We need 50,000 outer grips a year for a laboratory pipette. Heights are from its foot, radii from its axis.

- Inside: a frame ending at 6 mm, with round flanges of radius 9.19 mm at its foot, growing to 10.24 mm at 78 mm. The grip slides up over it.
- Below: a cone screwed into the frame on a 12 mm thread. Its 15.6 mm collar, top face at 4.8 mm, clamps the grip and passes on 50 N when a tip is pushed on.
- Front: a flush cover 12.7 mm wide and 1.1 mm thick, from 1.65 to 55.95 mm, with a 5 mm wide hook at each end. Digits show behind it from 25 to 51.5 mm. A frame barb 5 mm wide reaches radius 10.15 mm at 14.6 to 18.6 mm.
- Right side: an ejector slides past, 8.1 mm from the axis up to 29 mm high and 7.75 mm from it above that. Frame guides stand through there, up to 6 mm off centre above 38 mm. The ejector's sleeve, round the cone, reaches 3.4 mm up into the grip's foot; its radius is 8.45 mm up to 0.4 mm and 7.8 mm above that, but for a pad and a lug that stand out on this side.
- Top: a ring of radius 12.38 mm at 78.5 mm.

It is wiped with ethanol.

The grip is a tapered shell that locates on the frame, carries the tip push and stays open on one side. I mould it in PP, which stands ethanol and is light in the hand.

The wall is 2 mm, a little more at the foot. The outside grows from 11.2 to 12.38 mm radius, so the taper serves as draft and meets the ring above. An inner ledge, open to 6.3 mm radius, fills the space between collar and frame. With 50 N on it, the root, 1.16 mm thick, bends at about 7 MPa.

The right side is cut flat, 7.8 mm from the axis at the foot and 7.2 mm at the top. Its slot widens from 10.8 to 15.8 mm toward the end that passes over the guides first.

The front recess is 1.1 mm deep and leaves 0.9 mm of wall. Through it go the digit opening, a hole for the barb and two slots for the cover's hooks. A notch at one lower corner lets a fingernail lift the cover.

CAD program (CadQuery, mm):

```python
"""Handle."""

import math
import cadquery as cq

HANDLE_H, HANDLE_R, HANDLE_WALL, TAPER = 78.5, 11.2, 2, 0.015
FLAT_X, SLOT_Y = (7.8, 7.2), (5.4, 7.9)  # the handle's open side, at its foot and at its top
COLLAR_Z = (3.6, 4.8)
COVER_Z, COVER_W, COVER_T, HOOK_W = (1.6, 56), 12.8, 1.1, 5
WINDOW_Z = (25, 51.5)
WINDOW_W = 7
FRAME_Z = 6
CATCH_Z = (14.6, 18.6)
BARB_W = 5


def skin(z):
    return HANDLE_R + TAPER * z


def bore(z):
    return skin(z) - HANDLE_WALL


def turn(*points):
    """Revolves an outline of (radius, height) about an upright axis."""
    return cq.Workplane("XZ").polyline(points).close().revolve(360, (0, 0), (0, 1))


def front(width, heights, slope=0.02):
    """A drafted prism through the handle's front, of that size at the skin; a positive slope opens outward."""
    return (
        cq.Workplane("ZX", origin=(0, -HANDLE_R - 5, sum(heights) / 2))
        .rect(heights[1] - heights[0] + 10 * slope, width + 10 * slope)
        .extrude(10, taper=math.degrees(slope))
    )


def shell(outer, inner, z0=-1, z1=HANDLE_H):
    """The layer between two depths under the handle's skin."""
    return turn((skin(z0) - inner, z0), (skin(z0) - outer, z0), (skin(z1) - outer, z1), (skin(z1) - inner, z1))


def polar(r, angle):
    return r * math.cos(math.radians(angle)), r * math.sin(math.radians(angle))


def sector(r0, r1, a0, a1):
    middle = (a0 + a1) / 2
    return (
        cq.Workplane("XY")
        .moveTo(*polar(r0, a0))
        .threePointArc(polar(r0, middle), polar(r0, a1))
        .lineTo(*polar(r1, a1))
        .threePointArc(polar(r1, middle), polar(r1, a0))
        .close()
    )


def side_slot():
    """The opening in the handle through which the ejector reaches the frame."""
    return (
        cq.Workplane("YZ")
        .workplane(offset=4)
        .polyline([(-SLOT_Y[0], 0), (SLOT_Y[0], 0), (SLOT_Y[1], HANDLE_H), (-SLOT_Y[1], HANDLE_H)])
        .close()
        .extrude(6)
    )


handle = turn(
    (8.78, 0), (HANDLE_R - 0.4, 0), (skin(0.4), 0.4), (skin(HANDLE_H), HANDLE_H), (bore(HANDLE_H), HANDLE_H),
    (bore(FRAME_Z), FRAME_Z), (8.8, FRAME_Z),
    (6.3, FRAME_Z - 0.25), (6.3, COLLAR_Z[1]), (8.4, COLLAR_Z[1]), (8.7, COLLAR_Z[1] - 0.3),  # ledge
)
flat = (
    cq.Workplane("XZ")
    .polyline([(FLAT_X[0], 0), (20, 0), (20, HANDLE_H), (FLAT_X[1], HANDLE_H)])
    .close()
    .extrude(20, both=True)
)
handle = handle.cut(flat).cut(side_slot())
handle = handle.cut(front(COVER_W, COVER_Z).intersect(shell(-1, COVER_T)))
handle = handle.cut(front(WINDOW_W - 0.6, (WINDOW_Z[0] + 0.3, WINDOW_Z[1] - 0.3)))
handle = handle.cut(front(BARB_W + 0.3, (CATCH_Z[0] - 0.2, CATCH_Z[1] + 0.2)))  # takes the frame's barb
for z in (COVER_Z[0], COVER_Z[1] - 1.7):  # slots for the cover's hooks
    handle = handle.cut(front(HOOK_W + 0.4, (z, z + 1.7)))
handle = handle.cut(sector(8, bore(0) - 0.02, -110, -70).extrude(COLLAR_Z[0]))  # room for the lower hook

# nail notch behind the cover's corner
notch = cq.Workplane("XY", origin=(-7.5, -12, -1)).box(3.9, 12, 5, centered=False)
handle = handle.cut(notch.intersect(shell(-1, COVER_T + 0.5)))

result = handle
```
